A folded-up ladder of up to 8 kg is carried in one hand by its second rung, which is a thin aluminium section with hard edges. Design a comfortable grip for it.

- The rung is 38 mm wide and 27 mm high. Its underside, 1.4 mm thick, has 5 mm holes at the middle and 48 mm to each side.
- A strap 38 mm wide is held at the middle hole. Two layers, 2 mm together, lie under the rung there; the strap then goes up the front and back, within 21 mm of the rung's centre plane. It must not be pinched on its way up.
- Controls on the rung's front begin 118 mm from its middle. Leave them free.
- Below there are 270 mm of open space.
- Rivets of 4.6 mm grip are in stock.
- It must last outdoors, and be cheap. 50,000 a year.

The load is only about 80 N, so comfort and price decide: a hollow shell in PP, injection moulded with walls of 3 to 4 mm. It must be a black, UV-stabilised grade, because plain PP turns brittle in the sun. It is 138 mm long, enough for a gloved hand and well short of the controls.

The grip is 46 mm wide. Its underside is gently waved, between 9.2 and 13.5 mm below the rung, with large radii where the fingers close. Lips 12.5 mm high go up both faces of the rung, with 0.2 mm of play a side, and cover its hard lower edges.

Three wells let the rivet heads sink out of the hand's way. The outer two have floors 3.2 mm thick, which with the rung's 1.4 mm make the 4.6 mm grip. The middle floor is 1.2 mm, because two layers of strap take up the other 2 mm. There a channel 40 mm wide is recessed into the inner face of both lips, so the strap passes up inside them. This leaves the lips 1.5 to 1.9 mm thick there.

Rain runs in along the strap, and in a closed shell it would stand up to 10.5 mm deep, right up to the rung. So the floor has six 3 mm drain holes at its low points: at the middle and 60 mm to each side, 13 mm in front of the centre line and 13 mm behind it. End holes on the centre line would still leave over 3 mm of water along the back when the ladder leans 15° against a wall. With a row on both sides, the handle can be fitted either way round.

The part in CadQuery (millimetres):

```python
"""Handle. A hollow grip under the second rung, with a lip up each face."""

import math

import cadquery as cq

DRAFT = 0.75
RUNG_W = 38
RUNG_WALL = 1.4
RIVET_HOLE = 5
GRIP = 4.6
PLATE_T = GRIP - RUNG_WALL  # of what is riveted under a rung
HANDLE_L, HANDLE_W, HANDLE_WALL, LIP_L, LIP_H = 138, 46, 3, 130, 12.5
HANDLE_WAVE = [(0, -12), (36, -9.5), (58, -13.5)]
HANDLE_RIVETS = (-48, 0, 48)
STRAP_W, STRAP_T = 38, 1
DRAIN_D, DRAIN_X, DRAIN_Y = 3, 60, 13  # at the floor's low points, front and back, for a leaning ladder


def grip(inset, width):
    """The handle's wavy body, or with an inset the room inside it."""
    wave = [(x, z + inset) for x, z in HANDLE_WAVE]
    end = HANDLE_L / 2 - inset
    low = wave[-1][1]
    body = (
        cq.Workplane("XZ")
        .spline([(-x, z) for x, z in wave[:0:-1]] + wave, tangents=[(1, 0), (1, 0)])
        .lineTo(end - 0.4, low)
        .lineTo(end, 0)
        .lineTo(-end, 0)
        .lineTo(-(end - 0.4), low)
        .close()
        .extrude(width, both=True)
        .edges("|Y")
        .filter(lambda e: abs(e.Center().x) > end - 1 and e.Center().z < -1)
        .fillet(9 - inset)
    )

    # the sides lean in by 2 degrees towards the bottom
    slope = math.tan(math.radians(2))
    top, bottom = width / 2 + slope, width / 2 - 20 * slope
    sides = (
        cq.Workplane("YZ")
        .polyline([(-bottom, -20), (bottom, -20), (top, 1), (-top, 1)])
        .close()
        .extrude(HANDLE_L, both=True)
    )
    return (
        body.intersect(sides)
        .edges()
        .filter(lambda e: e.Center().z < -0.1 and abs(e.Center().y) > 1)
        .fillet(7 - inset)
    )


inside = RUNG_W + 0.4
room = grip(HANDLE_WALL, inside)
for x in HANDLE_RIVETS:  # rivet wells; the middle one also holds the strap
    z = 0 if x else -2 * STRAP_T
    room = room.cut(cq.Solid.makeCone(8.5, 8, 15, cq.Vector(x, 0, z - 15)))

lips = (
    cq.Workplane("XY")
    .rarray(1, (HANDLE_W + inside) / 2, 1, 2)
    .rect(LIP_L, (HANDLE_W - inside) / 2)
    .extrude(LIP_H, taper=1)
)

strap_h = LIP_H + 2 * STRAP_T
strap_l, strap_w = STRAP_W + 2, RUNG_W + 4 * STRAP_T + 0.1
flare = 2 * strap_h * math.tan(math.radians(DRAFT))
strap = (
    cq.Workplane("XY", origin=(0, 0, -2 * STRAP_T))
    .rect(strap_l, strap_w)
    .workplane(offset=strap_h)
    .rect(strap_l + flare, strap_w + flare)
    .loft(ruled=True)
)

handle = grip(0, HANDLE_W).cut(room).union(lips).cut(strap)
for x in HANDLE_RIVETS:
    handle = handle.cut(cq.Solid.makeCone(6, 5.5, 15, cq.Vector(x, 0, -PLATE_T - 15)))

result = (
    handle.copyWorkplane(cq.Workplane("XY"))
    .pushPoints([(x, 0) for x in HANDLE_RIVETS])
    .hole(RIVET_HOLE)
    .rarray(DRAIN_X, 2 * DRAIN_Y, 3, 2)
    .hole(DRAIN_D)
)
```
